The fixed inner half of a rotatable DN63 CF vacuum flange; it seals, while a separate ring takes the bolts. Depths run inwards from the flange's mating face.

- Gasket: copper, 82.35 x 63.7 x 2 mm.
- Knife edge to ISO 3669: 77.2 mm diameter, 0.65 mm deep, outer flank 20°, recess floor 1.2 mm deep.
- Bolt ring: counterbore 82.5 mm, with a shoulder 11 mm deep and a 64 mm bore behind it. It must turn freely, and its shoulder pulls the insert forward with the force of eight M8 bolts.
- Port tube: 63.5 x 1.6 mm, its square end 8 mm deep, joined leak-tight.
- Vacuum to 1e-9 mbar, baked at 150 °C.
- 800 a year, two to a valve.

The standard fixes the knife edge; what is left to design is how the insert holds the tube and carries the ring.

It is turned from 304L, 82.4 mm across, so the bolt ring turns with 0.05 mm a side. The back is flat at 11 mm depth and takes the ring's shoulder over nearly its whole width.

The tube enters a 63.8 mm socket, 3 mm long, and stops on a lip 1.5 mm thick. Its edge is rounded down to 0.3 mm at the 61 mm bore, so it melts readily into the tube's end when the seam is welded from the port side. The vacuum then meets a closed bead, and the socket's gap stays outside. The mouth in front is 67 mm wide and 6.5 mm deep, which gives the torch room and leaves the recess floor behind the gasket. A 1.2 mm radius at the mouth's floor leaves no sharp corner there to clean.

The knife edge is cut last, is never clamped on, and is masked during electropolishing, which would round it.

CAD program (build123d, mm):

```python
"""Flange insert. The inner part, with the CF63 knife edge; z = 0 is the bolt ring's face."""

from math import radians, tan
from build123d import *

EDGE = 0.5
SLIP = 0.1  # play of spigots and sockets
TUBE_PLAY = 0.3  # play of drawn tube in its weld seat
RECESS_D, RECESS_DEPTH = 82.5, 1.2
KNIFE_D, KNIFE_DEPTH, KNIFE_ANGLE = 77.2, 0.65, 20
MOUTH_D, MOUTH_DEPTH = 67, 6.5
WELD_LIP_D, WELD_LIP_R = 61, 1.2
TUBE_SETBACK = 8
INSERT_D, INSERT_T = RECESS_D - SLIP, 11
KNIFE_FOOT = KNIFE_DEPTH + (INSERT_D - KNIFE_D) / 2 * tan(radians(KNIFE_ANGLE))
TUBE_D = 63.5


def section(*corners):
    """Half section in the XZ plane through (r, z), or (r, z, fillet or chamfer, size) where the corner is broken."""
    with BuildSketch(Plane.XZ) as half:
        Polygon(*[corner[:2] for corner in corners], align=None)
        for r, z, finish, size in (corner for corner in corners if len(corner) == 4):
            finish(half.vertices().sort_by_distance((r, z))[0], size)
    return half.sketch


socket = (TUBE_D + TUBE_PLAY) / 2
with BuildPart() as insert:
    revolve(section((socket, INSERT_T), (socket, TUBE_SETBACK), (WELD_LIP_D / 2, TUBE_SETBACK), (WELD_LIP_D / 2, MOUTH_DEPTH, fillet, WELD_LIP_R),
                    (MOUTH_D / 2, MOUTH_DEPTH, fillet, WELD_LIP_R), (MOUTH_D / 2, RECESS_DEPTH), (KNIFE_D / 2, RECESS_DEPTH),
                    (KNIFE_D / 2, KNIFE_DEPTH), (INSERT_D / 2, KNIFE_FOOT), (INSERT_D / 2, INSERT_T, chamfer, EDGE)))

result = insert.part
```
